A brushless motor's stator is a 64 mm stack of identical sheets. Design the sheet. Datum: motor axis, angles from +x.

- Housing: aluminium, 50 mm bore. The stack must stay tight at 100 °C and take 2 N m.
- Rotor: 27.2 mm across, 16 poles; the field alternates at 470 Hz.
- Winding: twelve coils, one to a tooth, each 47 turns of 0.475 mm wire. Slot insulation is 0.5 mm thick. The winding needle is 1.2 mm wide and enters from the bore.
- A 2 mm dowel in the housing ends at radius 24.3, at 270°, and sets the stack's angle.
- End insulators have 1.3 mm pegs at radius 23.4, at 90°, 240° and 300°.
- Quantity: sheets for 3,000 motors a year.

At 183 sheets to a motor, 549,000 a year, a progressive die is the obvious process. M270-35A, 0.35 mm thick, keeps eddy-current loss down at 470 Hz.

The outside is 50.08 mm. Aluminium grows more than steel, which costs about 0.045 mm of the 0.08 mm interference at 100 °C and leaves about 0.035.

A 28 mm bore gives an air gap of 0.4 mm. Teeth are 2.8 mm wide and parallel, so each slot widens outward and has an area of about 55 mm². Two coil sides need 2 × 47 × 0.1772 = 16.7 mm² of copper, and the rest takes insulation, wire gaps and the needle's lane. Slot mouths of 2.2 mm leave the needle 0.5 mm on each side.

The dowel notch is 2.1 mm wide and runs 0.1 mm deeper than the dowel's tip. It and the 1.4 mm peg holes lie behind teeth, where the yoke has the most iron.

CAD program (FreeCAD, mm):

```python
"""Stator lamination."""

import math
import FreeCAD as App
import Part
from FreeCAD import Vector

STATOR_BORE = 50
SHEET = 0.35
SHRINK = 0.08  # the stator's interference in the tube, of which 0.035 is left at 100 C
PUNCH_R = 0.3
TEETH = 12
STATOR_ID, TOOTH_W, TIP_BACK, TIP_R, SLOT_FLOOR, SLOT_R, SLOT_MOUTH = 28, 2.8, 15.1, 0.8, 22.8, 1, 2.2
DOWEL_D = 2
DOWEL_TIP = 24.3
NOTCH_W, NOTCH_FLOOR = DOWEL_D + 0.1, DOWEL_TIP - 0.1
PEG_ANGLES = (90, 240, 300)
PEG_AT = 23.4
PEG_HOLE = 1.4
HALF_SLOT = 180 / TEETH

ORIGIN = Vector(0, 0, 0)
Z = Vector(0, 0, 1)


def upright_edges(shape):
    return [e for e in shape.Edges if abs(e.CenterOfMass.z - SHEET / 2) < 1e-6]


def slot():
    """The slot on +x without its mouth."""
    half = math.radians(HALF_SLOT)
    flank = [(x, x * math.tan(half) - TOOTH_W / 2 / math.cos(half)) for x in (TIP_BACK, SLOT_FLOOR)]
    points = [Vector(x, -y, 0) for x, y in flank] + [Vector(x, y, 0) for x, y in flank[::-1]]
    body = Part.Face(Part.makePolygon(points + points[:1])).extrude(Vector(0, 0, SHEET))
    for x, radius in ((SLOT_FLOOR, SLOT_R), (TIP_BACK, TIP_R)):
        corners = [e for e in upright_edges(body) if abs(e.CenterOfMass.x - x) < 1e-6]
        body = body.makeFillet(radius, corners)
    return body


def slots():
    mouth = Part.makeBox(2 * SLOT_MOUTH, SLOT_MOUTH, SHEET, Vector(TIP_BACK - SLOT_MOUTH, -SLOT_MOUTH / 2, 0))
    angles = [HALF_SLOT + i * 360 / TEETH for i in range(TEETH)]
    return around(slot(), angles) + around(mouth, angles)


def toothed(outside, bore):
    """The yoke and its teeth, with a tooth on +x."""
    # the seams of the two cylinders lie in the notch and in a slot's mouth
    disc = Part.makeCylinder(outside / 2, SHEET).rotated(ORIGIN, Z, -90)
    hole = Part.makeCylinder(bore / 2, SHEET).rotated(ORIGIN, Z, HALF_SLOT)
    return disc.cut(slots() + [hole])


def notch():
    """Behind the lowest tooth; it runs over the tube's dowel."""
    depth = NOTCH_W / 2 + PUNCH_R
    body = Part.makeBox(NOTCH_W, depth, SHEET, Vector(-NOTCH_W / 2, -NOTCH_FLOOR - depth, 0))
    return body.makeFillet(PUNCH_R, upright_edges(body))


def around(shape, angles):
    return [shape.rotated(ORIGIN, Z, angle) for angle in angles]


peg_hole = Part.makeCylinder(PEG_HOLE / 2, SHEET, Vector(PEG_AT, 0, 0))
lamination = toothed(STATOR_BORE + SHRINK, STATOR_ID)
lamination = lamination.cut([notch()] + around(peg_hole, PEG_ANGLES))

result = lamination
Part.show(result)
```
